Front cover of an exoskeleton's lower back, against which the wearer's belt lies. Datum: the spine plate's middle plane at hip level; sizes go up along the spine and forward.
- Two hip drives, drums of 120 mm, lie 89 to each side at height 0. Their boards and leads reach about 56 forward.
- Four posts on the spine, at 133 and 232 up, 20 to each side: shoulder at 56 forward, then a 20 mm neck. The belt bears at 62. The posts take the wearer's weight, 1,770 N in a fall; the shell must not.
- The next shell begins at 255 up. Rear covers meet this one at the middle plane.
- Handle feet, 156 long, centred at 238 up, stick out of both sides from 29 behind to 11 ahead.
- 30 a year.

With 30 a year and a shape that swells round two drums, printing in PA12 beats a mould. The wall is 3 mm.

The drums span 298 mm, so the shell is 314 mm wide at hip level and narrows to 264 above. It is up to 66 mm deep, which clears boards and leads. It closes 74 mm below hip level, under the drums. The program asks for an edge radius of 12 there, but its sections lie about 20 mm apart, so the edge comes out as a slope, about 11 mm in over 14 mm up.

It needs no screws of its own. Four rings on its inner face rest on the posts' shoulders at 56, and the belt presses on its outside at 62. The necks pass through holes of 20.4 mm, so the wearer's weight goes into the posts and the shell is only nipped.

The sides are notched round the handle feet with 1 mm to spare. The upper edge stops 0.15 mm short of the seam.

CAD program (build123d, mm):

```python
"""Lumbar shell. X points up the spine and Z forward, toward the wearer; the origin is the brief's datum."""

import math
from bisect import bisect
from collections import namedtuple
from functools import cache
from itertools import accumulate
from build123d import *

SPINE_T = 16
SPINE_HALF = 112
SPINE_FLOOR = 4
SHELL_SEAMS = (255, 400)  # front and rear shells are parted to suit the printer
FRONT_ROWS = [(-74, -126, 126, -30, 50, 6, 0), (-34, -149, 149, -30, 58, 6, 0), (-5, -157, 157, -30, 62, 6, 0), (40, -151, 151, -30, 66, 6, 0), (70, -141, 141, -30, 64, 6, 0), (100, -134, 134, -30, 62, 6, 0),
              (270, -132, 132, -30, 62, 6, 0), (330, -130, 130, -30, 60, 6, 0), (500, -130, 130, -30, 47, 6, 0), (618, -128, 128, -30, 43, 6, 0)]
SHELL_WALL, SHELL_EDGE, SHELL_CROWN = 3, 12, 62
HANDLE_AT = 238
HANDLE_FOOT = (156, 30, 40)
HANDLE_Z = -16
KEYPAD = (425, 140, 20)  # place along the spine, length, width
BELT_T = 5
BELT_Z = 62
POST_D = (24, 20)
POST_STEP = 6
BELT_SQUEEZE = 0.5
CUT, KEEP = Mode.SUBTRACT, Mode.INTERSECT
X, Y, Z = Vector(1, 0, 0), Vector(0, 1, 0), Vector(0, 0, 1)


def spot(at, z=Z, x=None):
    """A place whose Z axis points along z."""
    return Plane(origin=at, z_dir=z, x_dir=x or (Z if abs(Vector(z).X) > 0.9 else X)).location


def corner(a, b, c, r):
    """Start, middle and end of the arc that rounds corner b."""
    u, v = (a - b).normalized(), (c - b).normalized()
    half = math.radians(u.get_angle(v)) / 2
    return b + u * (r / math.tan(half)), b + (u + v).normalized() * (r / math.sin(half) - r), b + v * (r / math.tan(half))


def joined(turns):
    """A face from arcs and sharp corners, with straight lines between them."""
    edges = []
    for this, after in zip(turns, turns[1:] + turns[:1]):
        if len(this) == 3:
            edges.append(Edge.make_three_point_arc(*this))
        if (after[0] - this[-1]).length > 1e-4:
            edges.append(Edge.make_line(this[-1], after[0]))
    return Face(Wire(edges))


def outline(*corners):
    """A polygon of corners (u, v) or (u, v, radius)."""
    p = [Vector(c[:2]) for c in corners]
    return joined([corner(p[k - 1], p[k], p[(k + 1) % len(p)], c[2]) if len(c) > 2 and c[2] else (p[k],) for k, c in enumerate(corners)])


def tangents(circles):
    """The angle at which a line that runs anticlockwise round circles leaves each."""
    return [math.atan2(b[1] - a[1], b[0] - a[0]) - math.pi / 2 - math.asin(max(-1, min(1, round((b[2] - a[2]) / math.dist(a[:2], b[:2]), 12)))) for a, b in zip(circles, circles[1:] + circles[:1])]


def wrapped(*circles):
    """The outline that runs anticlockwise round circles (u, v, radius); it passes outside those of negative radius."""
    ways, turns = tangents(circles), []
    for k, (u, v, r) in enumerate(circles):
        sweep = (ways[k] - ways[k - 1]) % math.tau - math.tau * (r < 0)
        turns.append(tuple(Vector(u + r * math.cos(t), v + r * math.sin(t)) for t in (ways[k - 1] + sweep * f for f in ((0, 0.5, 1) if r else (0,)))))
    return joined(turns)


def oblong(u0, u1, v0, v1, r=0):
    return outline((u0, v0, r), (u1, v0, r), (u1, v1, r), (u0, v1, r))


def slot(a, b, width):
    return wrapped((*a, width / 2), (*b, width / 2))


def prism(axis, sketch, start, end, edge=0, bevel=0, ends=(0, 1)):
    """A sketch in (y, z), (x, z) or (x, y), drawn out along X, Y or Z; edge rounds and bevel chamfers the rims at its low (0) and high (1) end."""
    plane, way = {"X": (Plane.YZ, X), "Y": (Plane.XZ, Y), "Z": (Plane.XY, Z)}[axis]
    solid = Solid.extrude(Pos(way * min(start, end)) * plane.location * sketch, way * abs(end - start))
    if edge or bevel:
        faces = solid.faces().sort_by(Axis((0, 0, 0), way))
        rims = [e for k in ends for e in faces[-k].outer_wire().edges()]
        solid = solid.fillet(edge, rims) if edge else solid.chamfer(bevel, None, rims)
    return solid


def pad(axis, sketch, start, end, mode=Mode.ADD, **rims):
    add(prism(axis, sketch, start, end, **rims), mode=mode)


def pocket(axis, sketch, start, end, **rims):
    pad(axis, sketch, start, end, CUT, **rims)


def lathed(profile):
    """A solid of revolution about Z from corners (radius, z)."""
    return Solid.revolve(Plane.XZ.location * outline(*profile), 360, Axis.Z)


def holes(spots, profile, frame=Location()):
    with Locations(*(frame * s for s in spots)):
        add(lathed([(0, profile[0][1]), *profile] + [(0, profile[-1][1])] * bool(profile[-1][0])), mode=CUT)


def drilled(spots, d, depth, frame=Location()):
    holes(spots, [(d / 2, 0), (d / 2, -depth)], frame)


def bosses(spots, d, start, end, frame=Location(), within=None):
    posts = [frame * s * Pos(0, 0, start) * Solid.make_cylinder(d / 2, end - start) for s in spots]
    add([p & within for p in posts] if within else posts)


def turned_over(spots):
    return [s * Rot(180, 0, 0) for s in spots]


Screws = namedtuple("Screws", "kind d length grip spots")  # spots lie under the heads; grip: from there to the piece with the thread


def section(x, y0, y1, z0, z1, n, mid, slope, side):
    """The outline across X at x: y0 to y1 wide at height mid, z0 to z1 high. n: 2 an ellipse, 3 full, 6 nearly square; (above, below) if they differ. Both halves lean in from mid by slope, the draft."""
    y, half, edges = (y0 + y1) / 2, (y1 - y0) / 2, []
    for high, power in zip((z1 - mid, z0 - mid), n if isinstance(n, tuple) else (n, n)):
        if abs(high) < 1e-6:
            edges.append(Edge.make_line((x, y1, mid), (x, y0, mid)))
            continue
        lean = min(slope * abs(high), 0.6 * half)
        turns = [k * math.pi / 400 for k in range(401)]
        rise = [abs(math.sin(t)) ** (2 / power) if 0 < k < 400 else 0 for k, t in enumerate(turns)]
        fine = [Vector(x, y + (half - lean * r) * math.copysign(abs(math.cos(t)) ** (2 / power), math.cos(t)), mid + high * r) for t, r in zip(turns, rise)]
        run = [0, *accumulate((b - a).length for a, b in zip(fine, fine[1:]))]
        spots = [(bisect(run, s := run[-1] * k / 12) - 1, s) for k in range(1, 12)]
        points = [fine[0], *(fine[i] + (fine[i + 1] - fine[i]) * ((s - run[i]) / (run[i + 1] - run[i])) for i, s in spots), fine[-1]]
        ways = [Vector(0, -lean, way * high).normalized() * (run[-1] / 12) for way in (1, -1)]
        edges.append(Edge.make_spline(points, ways, parameters=list(range(13)), scale=False))
    return Wire([edges[side < 0], Edge.make_line((x, y0, mid), (x, y1, mid))] if side else edges)


def rounded(s, depth, how):
    """Rows that close the end s over depth: a "dome", a barrel about "y" or "z" (which narrows at its tip, for draft), or "flat" with an edge of that radius."""
    x, y0, y1, z0, z1, n, mid = s
    y, out = (y0 + y1) / 2, []
    for f in (0.12, 0.2, 0.3, 0.4, 0.5, 0.6, 0.7, 0.8, 0.87, 0.93, 0.97, 0.99, 1):
        fy, fz = {"dome": (f, f), "y": (1, f), "z": (f, 1 - (1 - f) ** 4 * 1.3), "flat": (1, 1)}[how]
        edge = abs(depth) * (1 - f) * (how == "flat")
        out.append((x + depth * (1 - math.sqrt(1 - f * f)), y + (y0 - y) * fy + edge, y + (y1 - y) * fy - edge, mid + (z0 - mid) * fz + edge, mid + (z1 - mid) * fz - edge, n, mid))
    return out


def even(rows):
    """Rows at even steps, on curves that pass through the given ones and never overshoot them: a loft through uneven sections bulges."""
    flat = [(*r[:5], *(r[5] if isinstance(r[5], tuple) else (r[5], r[5])), r[6]) for r in rows]
    steps = [math.hypot(b[0] - a[0], max(abs(v - u) for u, v in zip(a[1:5], b[1:5]))) for a, b in zip(flat, flat[1:])]
    rates = [[(v - u) / h for u, v in zip(a, b)] for a, b, h in zip(flat, flat[1:], steps)]
    slopes = [rates[0], *([2 * p * q / (p + q) if p * q > 0 else 0 for p, q in zip(a, b)] for a, b in zip(rates, rates[1:])), rates[-1]]
    out, count = [], min(max(round(sum(steps) / 15), 20), 40)
    for i in range(count):
        s, k = i * sum(steps) / (count - 1), 0
        while k < len(steps) - 1 and s > steps[k]:
            s, k = s - steps[k], k + 1
        t, h = s / steps[k], steps[k]
        r = [(1 + 2 * t) * (1 - t) ** 2 * a + t * (1 - t) ** 2 * h * p + t * t * (3 - 2 * t) * b + t * t * (t - 1) * h * q for a, b, p, q in zip(flat[k], flat[k + 1], slopes[k], slopes[k + 1])]
        out.append((*r[:5], (r[5], r[6]), r[7]))
    return out


def laid(rows, wall, start, end, past):
    rows = [(*r[:5], r[5] if len(r) > 5 else 2.5, r[6] if len(r) > 6 else (r[3] + r[4]) / 2) for r in rows]
    if wall:
        slope = lambda k, i: (rows[min(k + 1, len(rows) - 1)][i] - rows[max(k - 1, 0)][i]) / (rows[min(k + 1, len(rows) - 1)][0] - rows[max(k - 1, 0)][0])
        rows = [(r[0], *(r[i] + wall * math.hypot(1, slope(k, i)) * (1 if i % 2 else -1) for i in range(1, 5)), *r[5:]) for k, r in enumerate(rows)]
    for way, how in ((1, start), (-1, end)):
        first, rest = (rows[0], rows[1:]) if way > 0 else (rows[-1], rows[-2::-1])
        first = (first[0] + way * (wall if how else -past * bool(wall)), *first[1:])
        rows = ((rounded(first, way * max(how[0] - wall, 1), how[1]) if how else [first]) + rest)[::way]
    return even(rows)


def body(rows, wall=0.0, start=None, end=None, side=0, past=1.0, draft=1.5, at=Plane.XY):
    """A smooth solid along X through rows (x, y0, y1, z0, z1, n, mid); n and mid may be left off; mid = z0 (a flat bottom) is for solid bodies with square or dome ends only.
    start, end: (depth, "dome", "y", "z" or "flat") closes that end inside the first or last x, round or with an edge radius, and the next row lies further in than depth; None cuts it square and leaves it open.
    With wall: the room inside, which runs past an open end. side: 1 or -1 gives only what lies above or below mid; a room then reaches 1 past it, so that a half shell is the one less the other. at: where X, Y and Z lie."""
    rows = [(*r[:6], r[6] - side * bool(wall)) for r in laid(rows, wall, start, end, past)]
    near = [(rows[max(k - 1, 0)], rows[min(k + 1, len(rows) - 1)]) for k in range(len(rows))]
    steep = [min(math.hypot(1, max(abs(b[1] - a[1]), abs(b[2] - a[2])) / (b[0] - a[0])), 4) for a, b in near]
    return Solid.make_loft([at * section(*r, math.tan(math.radians(draft)) * s, side) for r, s in zip(rows, steep)])


FRONT_SCREWS = Screws("tapping", 4.2, 16, SPINE_FLOOR, [spot((x, y, SPINE_T / 2 - SPINE_FLOOR), -Z) for x in (290, 520) for y in (-86, 86)])
BELT_POSTS, POST_TOP = [spot((x, y, SPINE_T / 2)) for x in (133, 232) for y in (-20, 20)], BELT_Z + BELT_T - BELT_SQUEEZE
POST_SHOULDER, POST_NECK, POST_LENGTH = (z - SPINE_T / 2 for z in (BELT_Z - POST_STEP, BELT_Z, POST_TOP))


def handle_ways():
    length, height, depth = HANDLE_FOOT
    for side in (-1, 1):
        pocket("Y", oblong(HANDLE_AT - length / 2 - 1, HANDLE_AT + length / 2 + 1, HANDLE_Z - 14, HANDLE_Z + depth - 12, 6), side * (SPINE_HALF - 1), side * 170)


@cache
def front_shell():
    ends = dict(start=(SHELL_EDGE, "flat"), end=(SHELL_CROWN, "z"), side=1)
    skin = body(FRONT_ROWS, SHELL_WALL / 2, **ends)
    with BuildPart() as part:
        add(body(FRONT_ROWS, **ends))
        add(body(FRONT_ROWS, SHELL_WALL, **ends), mode=CUT)
        bosses(FRONT_SCREWS.spots, 11, -80, -SPINE_FLOOR, within=skin)
        bosses(BELT_POSTS, POST_D[0] + 4, POST_SHOULDER, POST_LENGTH, within=skin)
        drilled([s * Pos(0, 0, -SPINE_FLOOR) for s in FRONT_SCREWS.spots], 3.4, 15)
        drilled(turned_over(BELT_POSTS), POST_D[1] + 0.4, POST_LENGTH)
        for side in (-1, 1):
            x, length, width = KEYPAD
            pad("Y", oblong(x - length / 2 - 3, x + length / 2 + 3, 2, width + 6, 6), side * 127.8, side * 131)
            drilled([spot((x, side * 131, 14), Y * side)], 6, 8)
            pocket("Z", slot((599, side * 34), (584, side * 74), 13), 10, 70)
        handle_ways()
    return part.part


shell = front_shell()
x0 = -100
x1 = SHELL_SEAMS[0]

with BuildPart() as part:
    add(shell)
    pad("X", oblong(-200, 200, -100, 100), x0 + 0.15, x1 - 0.15, KEEP)

result = part.part
```
